Eight posts hang the drone's battery tray under its hub, and I'd like you to do the post. The hub plate's underside and the tray's upper face are 88 mm apart. Both sheets have 4.5 mm holes for M4, the plate 2 mm thick and the tray 1.5 mm.

The posts stand in pairs, 15 mm from axis to axis, and the battery straps pass 15 mm from the axis on the inner side. Tray, batteries and a full cool box with its straps weigh 12.3 kg together. In a hard landing at 14 g that is about 210 N of pull per post, if they share it evenly. The tray is taken off now and then for repair, from below. It's out in the rain. Yearly need: 800.

With 88 mm between the sheets and screws from both sides, a plain round post with a thread in each end is enough. It is turned from 8 mm 6061 bar, cut to 88 mm, with 0.5 mm chamfers, and anodised against the rain.

Each end has an M4 thread 10 mm deep in a hole drilled 12.5 mm. A 10 mm screw enters 8 mm through the hub plate and 8.5 mm through the tray, so it never bottoms. The tray comes off by its lower screws alone, and the posts stay on the hub.

The 8 mm diameter leaves 2 mm of metal round the thread. There the section is 38 mm², so 210 N makes under 6 MPa, which leaves plenty for uneven sharing. It also leaves 7 mm between the posts of a pair and 11 mm to the battery straps.

The part in build123d (millimetres):

```python
"""Tray post."""

import functools
import math
from build123d import *

EDGE = 0.5
HUB_GAP, PLATE_T = 40, 2
PLATE_IN = HUB_GAP / 2
PLATE_OUT = PLATE_IN + PLATE_T
M4_DEPTH = (10, 12.5)
POST_D = 8
TRAY_Z = -110
RING_CHAMFER = 0.3


def half_section(rows, plane=Plane.XZ):
    """The section of a turned piece from rows of diameter and position."""
    with BuildSketch(plane) as section:
        with BuildLine():
            Polyline([(d / 2, at) for d, at in rows], close=True)
        make_face()
    return section.sketch


def ring_rows(outer, bore, low, high, edge=RING_CHAMFER):
    return [(bore, low), (outer - 2 * edge, low), (outer, low + edge), (outer, high - edge), (outer - 2 * edge, high), (bore, high)]


def drilled(d, depth, tap=None, tap_depth=0):
    """Rows of a blind hole that goes down from z = 0 and ends in the drill's point."""
    thread = [(tap, 0), (tap, -tap_depth), (d, -tap_depth)] if tap else [(d, 0)]
    return [(0, 0), *thread, (d, -depth), (0, -depth - d / 2 / math.tan(math.radians(59)))]


TAP_DRILL = {3: 2.5, 4: 3.3, 5: 4.2, 6: 5}


@functools.cache
def blind_hole(d, depth, tap=None, tap_depth=0):
    with BuildPart() as hole:
        revolve(half_section(drilled(d, depth, tap, tap_depth)), Axis.Z)
    return hole.part


def tapped(size, thread, depth):
    return blind_hole(TAP_DRILL[size], depth, size, thread)


TRAY_POST_L = -TRAY_Z - PLATE_OUT
length = TRAY_POST_L

with BuildPart() as pillar:
    revolve(half_section(ring_rows(POST_D, 0, 0, length, EDGE)), Axis.Z)
    with Locations(Pos(0, 0, length), Rot(180, 0, 0)):
        add(tapped(4, *M4_DEPTH), mode=Mode.SUBTRACT)

result = pillar.part
```
